We need a housing that holds a duplex LC adapter at an angle on the back of a tape drive sled, so that the fibres inside need less of a bend.

Datum: lower left corner of the window in the 1.5 mm rear plate, seen from outside. The window is 39 wide and 25.7 high (mm).

- Adapter: body 12.8 x 9.4, flange behind your face, two M2 threads 18 apart. Its middle is 27.5 right, 9.2 up and 14 outside the plate, facing 35 degrees to the right.
- Rivet hole in the plate, 3.1: 4 left, 13.8 up.
- Behind the plate, a 1 mm tray wall stands 41.3 to 42.3 right. Its edge is set back 0.8 from the plate between 12.7 and 22.7 up.

The part goes in from inside before the tray. Plugs are pushed in and pulled out by hand. Indoor air. 20,000 a year.

The adapter has to face 35 degrees aside, so I fold a wedge-shaped box from 0.8 mm DC01 steel. The long wall, 26.5 mm, stands square to the adapter's face. From it fold the face, the top and bottom lids and one flange, so a single stamped blank makes the whole hood. It is tumbled and zinc plated after forming.

The box is 36.8 x 25.3 mm at the plate and passes through the window from inside. Two flanges stay behind the plate. The left one takes the rivet. The right one is 9 mm high and slips into the tray wall's 0.8 mm recess, which traps it, so one rivet is enough.

The face has a 13.1 x 9.7 mm opening, 0.3 mm over the adapter's body, and two 2.3 mm screw holes. A 5 mm tongue on the face stands in a notch in the upper lid, 0.4 mm ahead of the notch's end. The push of a plug rests on the face's bends and the flanges; the tongue only stops the face if it gives by those 0.4 mm. The notch is open in front, so a pull rests on the bends and the flanges alone.

The model, in FreeCAD:

```python
"""Port hood. The plate's outer face is y = 0 and the outside lies toward -y; the window's lower left corner is at x = 105, z = 10.8."""

from math import cos, radians, sin, tan

import FreeCAD as App
import Part
from FreeCAD import Vector

PLATE_T = 1.5
HOOD_RIVET = (101, 24.6)
RIVET_HOLE = 3.1
HOOD_T, HOOD_X, HOOD_Z, HOOD_ANGLE, HOOD_WALL = 0.8, (106.5, 143.3), (11, 36.3), 35, 26.5
LC_Z = 20
LC_BODY = (12.8, 9.4)
LC_SCREWS = 18
HOOD_APEX = Vector(HOOD_X[0] + HOOD_WALL * sin(radians(HOOD_ANGLE)), -HOOD_WALL * cos(radians(HOOD_ANGLE)), 0)
HOOD_FACE = (HOOD_X[1] - HOOD_APEX.x) / cos(radians(HOOD_ANGLE))
PORT = Vector(HOOD_FACE / 2, 0, LC_Z)  # middle of the adapter's opening, on the face's outer side, in the corner's frame


def about(middle, size):
    return middle - size / 2, middle + size / 2


def block(xs, ys, zs):
    return Part.makeBox(xs[1] - xs[0], ys[1] - ys[0], zs[1] - zs[0], Vector(xs[0], ys[0], zs[0]))


def fold(span, t, points):
    """A bent strip of thickness t along z, from its middle line; the inside radii are t."""
    path = [Vector(x, y, span[0]) for x, y in points]
    runs = [(b - a).normalize() for a, b in zip(path, path[1:])]
    normals = [Vector(-r.y, r.x, 0) for r in runs]
    normals = [normals[0], *normals, normals[-1]]
    mitres = [(m + n) * (t / 2 / (1 + m.dot(n))) for m, n in zip(normals, normals[1:])]
    left = [p + m for p, m in zip(path, mitres)]
    right = [p - m for p, m in zip(path, mitres)]
    outline = Part.makePolygon(right + left[::-1] + right[:1])
    strip = Part.Face(outline).extrude(Vector(0, 0, span[1] - span[0]))
    for i in range(1, len(path) - 1):
        turns_left = normals[i].cross(normals[i + 1]).z > 0
        inner, outer = (left[i], right[i]) if turns_left else (right[i], left[i])
        for bend, radius in ((inner, t), (outer, 2 * t)):
            middle = Vector(bend.x, bend.y, (span[0] + span[1]) / 2)
            edge = min(strip.Edges, key=lambda e: e.CenterOfMass.distanceToPoint(middle))
            strip = strip.makeFillet(radius, [edge])
    return strip


t, (z0, z1), lean = HOOD_T, HOOD_Z, tan(radians(HOOD_ANGLE))
back, side = PLATE_T + t / 2, HOOD_X[1] - t / 2
# x along the face, y back along the long wall
corner = App.Placement(HOOD_APEX, App.Rotation(Vector(0, 0, 1), HOOD_ANGLE))
apex = corner.multVec(Vector(t / 2, t / 2, 0))
knee, heel = (side, apex.y + (side - apex.x) * lean), (apex.x - (back - apex.y) * lean, back)

lids = block((0, t), (3 * t, HOOD_WALL), (z0 + 2 * t, z1 - 2 * t))
for z, inward in ((z0 + t / 2, 1), (z1 - t / 2, -1)):
    lid = fold((-HOOD_WALL, 0), t, [(t / 2, z + 3 * inward), (t / 2, z), (40, z)])
    lids = lids.fuse(lid.rotated(Vector(0, 0, 0), Vector(1, 0, 0), 90))
lids = lids.removeSplitter()
lids = lids.cut(block((0, 3 * t), (0, 3 * t), HOOD_Z))
lids = lids.cut(block((13.9, 19.6), (0, t + 0.4), (z1 - t, z1)))

hood = lids.transformed(corner.toMatrix())
hood = hood.cut(block((HOOD_X[1], 160), (-30, 30), HOOD_Z))
hood = hood.cut(block((HOOD_X[0] + 2.5, 160), (PLATE_T, 30), HOOD_Z))
inside = corner.multVec(Vector(t / 2, 6, 0))
hood = hood.fuse(
    fold((z0 + t + 0.1, z1 - t - 0.1), t, [(inside.x, inside.y), (apex.x, apex.y), knee, (side, 0)])
).removeSplitter()
hood = hood.fuse(
    fold(about(HOOD_RIVET[1], 10), t, [(inside.x, inside.y), heel, (HOOD_RIVET[0] - 3.2, back)])
).removeSplitter()
hood = hood.fuse(fold((24, 33), t, [(side, -1), (side, back), (150, back)])).removeSplitter()
opening = block(about(PORT.x, LC_BODY[0] + 0.3), (-t, t), about(PORT.z, LC_BODY[1] + 0.3))
hood = hood.cut(opening.transformed(corner.toMatrix()))
# tongue that stands in the lid's notch and stops the face against a push
tongue = block((14.25, 14.25 + 5), (0, t), (z1 - 2 * t, z1))
hood = hood.fuse(tongue.transformed(corner.toMatrix()))
for s in (-1, 1):
    screw = Part.makeCylinder(2.3 / 2, 2 * t, PORT + Vector(s * LC_SCREWS / 2, -t, 0), Vector(0, 1, 0))
    hood = hood.cut(screw.transformed(corner.toMatrix()))
hood = hood.cut(
    Part.makeCylinder(RIVET_HOLE / 2, t, Vector(HOOD_RIVET[0], PLATE_T, HOOD_RIVET[1]), Vector(0, 1, 0))
)

result = hood.removeSplitter()
Part.show(result)
```
